- Sits in a T-slot in the back of a motor's laminated core, and draws the core up against the housing's roof when the carriage's screws are tightened.
- Datum: middle of the bar's underside; x along the slot, z up.
- Slot: 50 mm long, foot 14.6 mm wide, floor at z = -0.2. Its lips start at z = 2.4, with an 11.2 mm opening and 0.3 mm edge radii.
- Roof: underside at z = 4.0, but at z = 2.5 beyond x = ±26.25.
- Wires cross at x = -28.8.
- Coil pins, 1 mm thick, lie along x at y = ±4 and z = -1.15, from x = 28.55 outward. The plastic posts that hold them start at x = 25.95 and reach up to z = -0.1.
- Two threaded inserts at x = ±20, pressed in from below: shank 8.04 mm with a 5 mm bore, flange 10 mm across and 1.8 thick, which must not stand out below.
- Each screw pulls with 4.5 kN. The magnets pull the core down with 525 N a bar.
- Cast in resin afterwards. 3,000 a year.

The bar is a T: a 14 mm foot, 2.4 mm high, under an 11 mm neck. Its shoulders press the slot's lips against the roof, over 1.1 mm a side clear of the lip's radius: 9,000 N / (2 × 1.1 × 50) = 82 MPa. The neck ends at 3.7 mm, 0.3 mm short of the roof, so the pull always goes through the lips.

The press fit decides the steel. Around the 8 mm bore the neck leaves 1.5 mm of wall. Taken as a ring, 0.02 mm of radial interference gives 0.02 × 210,000 / (4 × 5.5) = 190 MPa of pressure and about 620 MPa of hoop stress. Mild steel would yield. I mill the bar from 42CrMo4 that is bought quenched and tempered, and zinc-plate it. Steel of this strength, over 1,000 MPa, takes up hydrogen in the plating bath, which could crack the stressed wall days later. So the bars are baked at about 200 °C straight after plating, before the inserts go in.

Each flange sits in a 10.2 mm counterbore that reaches x = 25.1. A bar as long as the slot would be broken open there, so mine is 56 mm long. Its last 2 mm are only 2.2 mm high, to pass under the lower roof, and the ends taper to 4 mm.

The model, in CadQuery:

```python
"""Anchor bar."""

import cadquery as cq

LEAD_IN = 0.3  # chamfer at the mouth of a seat
PLATE_T = 4
COVER_T = 4.3
AIR_GAP, MOUNT_H = 0.5, 40
COIL_Z = PLATE_T + COVER_T + AIR_GAP
HOUSING_H = MOUNT_H - COIL_Z
ROOF = 4.5
SHOULDER = 6
CEILING = HOUSING_H - ROOF
SHOULDER_Z = HOUSING_H - SHOULDER
STACK_W = 50
BAR_L = 56
BAR_FOOT = 14
BAR_FOOT_H = 2.4
BAR_NECK = 11
LIP_T, BAR_DRAW = 1.6, 0.3  # the bar's shoulders bear on the lips of a T-slot, and its top stays short of the roof
BAR_Z, BAR_H = CEILING - LIP_T - BAR_FOOT_H, BAR_FOOT_H + LIP_T - BAR_DRAW
BAR_TAIL_L, BAR_TIP_W, BAR_TAIL_H = 2, 4, SHOULDER_Z - BAR_DRAW - BAR_Z  # the foot runs on beyond the inserts' seats, under the housing's shoulders
FIX_SPAN = 40
INSERT_D = 8
FLANGE_T = 1.8
FLANGE_SEAT = 10.2


def bar_outline():
    """Seen from above: beyond the stack its ends taper, clear of the coil pins."""
    end = [(STACK_W / 2, -BAR_FOOT / 2), (BAR_L / 2, -BAR_TIP_W / 2), (BAR_L / 2, BAR_TIP_W / 2), (STACK_W / 2, BAR_FOOT / 2)]
    return [*end, *[(-x, -y) for x, y in end]]


def make_anchor_bar():
    foot = cq.Workplane("XY").box(BAR_L, BAR_FOOT, BAR_FOOT_H, centered=(True, True, False))
    neck = cq.Workplane("XY").box(BAR_L, BAR_NECK, BAR_H, centered=(True, True, False))
    outline = cq.Workplane("XY").polyline(bar_outline()).close().extrude(BAR_H)
    tails = (
        cq.Workplane("XY", origin=(0, 0, BAR_TAIL_H))
        .rarray(BAR_L - BAR_TAIL_L, 1, 2, 1)
        .box(BAR_TAIL_L, BAR_FOOT, BAR_H, centered=(True, True, False))
    )
    return (
        foot.union(neck)
        .intersect(outline)
        .cut(tails)
        .faces("<Z")
        .workplane(origin=(0, 0, 0))
        .rarray(FIX_SPAN, 1, 2, 1)
        .cboreHole(INSERT_D, FLANGE_SEAT, FLANGE_T)
        .faces("|Z")
        .faces(">Z[1]")
        .edges(cq.selectors.RadiusNthSelector(0))
        .chamfer(LEAD_IN)
    )


result = make_anchor_bar()
```
